- Electromagnet core of a motor's spring-closed holding brake: the coil pulls a 52 mm steel armature back over a 0.2 mm gap against 135 N.
- Datum: pole face, z rearward, brake axis.
- Coil on its bobbin: 27.2 mm inside, 40.8 mm outside, 15.7 mm long.
- Six springs, 3.8 mm outside, 13.2 mm long when the brake is closed, push the armature.
- A 14 mm shaft turns through the middle.
- Housing: seat at z = 19.6 in a 52.5 mm room, a 28 mm bore behind it for centring (the shaft's rear bearing sits in it from z = 21.6), and M2.5 screws from the rear at 0°, 120° and 240° on a 46.5 mm circle.
- A plate in front of the armature is held by three M2.5 screws at the same places.
- The coil's leads and an earth wire pass along the outside at 60°, in a 6 mm wide space.
- 30,000 a year; up to 120 °C.

The flux wants soft iron all round the coil, and the shape is a round pot with a deep groove. Pressing and sintering iron powder gives both with little cutting.

The groove runs from 27 to 41 mm diameter and is 16 mm deep, leaving a 3.6 mm back. The inner pole, down to a 14.8 mm bore, has 400 mm² of face. The outer pole has about 800 mm² before holes, so there is room in it for springs and screws.

Spring pockets are 4 mm wide and 13 mm deep: with the 0.2 mm gap, that is the springs' length when the brake is closed. They sit at 30° and every 60° after, between the screws and clear of the wire slot.

The M2.5 threads are tapped 8.2 mm deep from each face, so front and rear screws can't meet. A turned pilot, 1.5 mm long, centres the body in the 28 mm bore. The pole face is ground flat because the gap is only 0.2 mm.

The model, in CadQuery:

```python
"""Magnet body."""

import math
import cadquery as cq

LEAD_IN = 0.4
SLIP = 0.03
PITCH = {2: 0.4, 2.5: 0.45, 3: 0.5, 5: 0.8}
BRAKE_D = 52
BRAKE_L = 19.6
BRAKE_BORE = 14.8
BRAKE_PILOT_L = 1.5
BRAKE_GROOVE, BRAKE_GROOVE_DEPTH = (27, 41), 16
BRAKE_SCREW_R = (BRAKE_D + BRAKE_GROOVE[1]) / 4
BRAKE_SCREW_ANGLES = (0, 120, 240)
BRAKE_THREAD = 8.2
SPRINGS, SPRING_START, SPRING_POCKET_D, SPRING_POCKET = 6, 30, 4, 13
WIRE_WAY_ANGLE = 60
WIRE_WAY_W = 6
REAR_BEARING = (12, 28, 8, 17.1)


def polar(r, angle):
    return r * math.cos(math.radians(angle)), r * math.sin(math.radians(angle))


def spots(r, angles):
    return [polar(r, a) for a in angles]


MAGNET_BODY_BACK = [((REAR_BEARING[1] - SLIP) / 2, BRAKE_L), ((REAR_BEARING[1] - SLIP) / 2, BRAKE_L + BRAKE_PILOT_L - LEAD_IN), (REAR_BEARING[1] / 2 - LEAD_IN, BRAKE_L + BRAKE_PILOT_L)]
SPRING_SPOTS = spots(BRAKE_SCREW_R, [SPRING_START + 360 / SPRINGS * k for k in range(SPRINGS)])
SCREW_SPOTS = spots(BRAKE_SCREW_R, BRAKE_SCREW_ANGLES)

# half section (r, z)
body = (
    cq.Workplane("XZ")
    .polyline([
        (BRAKE_BORE / 2, 0),
        (BRAKE_GROOVE[0] / 2, 0),
        (BRAKE_GROOVE[0] / 2, BRAKE_GROOVE_DEPTH),
        (BRAKE_GROOVE[1] / 2, BRAKE_GROOVE_DEPTH),
        (BRAKE_GROOVE[1] / 2, 0),
        (BRAKE_D / 2, 0),
        (BRAKE_D / 2, BRAKE_L),
        *MAGNET_BODY_BACK,  # pilot in the bearing's seat
        (BRAKE_BORE / 2, BRAKE_L + BRAKE_PILOT_L),
    ])
    .close()
    .revolve(360, (0, 0), (0, 1))
)

# slot for its leads and the earth wire
wire_way = (
    cq.Workplane("XY")
    .box(BRAKE_D / 4, WIRE_WAY_W, BRAKE_L + BRAKE_PILOT_L, centered=(False, True, False))
    .translate((BRAKE_GROOVE[1] / 2 - 1, 0, 0))
    .rotate((0, 0, 0), (0, 0, 1), WIRE_WAY_ANGLE)
)
body = body.cut(wire_way)

springs = cq.Workplane("XY").pushPoints(SPRING_SPOTS).circle(SPRING_POCKET_D / 2).extrude(SPRING_POCKET)
body = body.cut(springs)

screws = cq.Workplane("XY").pushPoints(SCREW_SPOTS).circle((2.5 - PITCH[2.5]) / 2).extrude(BRAKE_L)
body = body.cut(screws)
for z in (0, BRAKE_L - BRAKE_THREAD):  # tapped from both faces
    thread = cq.Workplane("XY", origin=(0, 0, z)).pushPoints(SCREW_SPOTS).circle(2.5 / 2).extrude(BRAKE_THREAD)
    body = body.cut(thread)

result = body
```
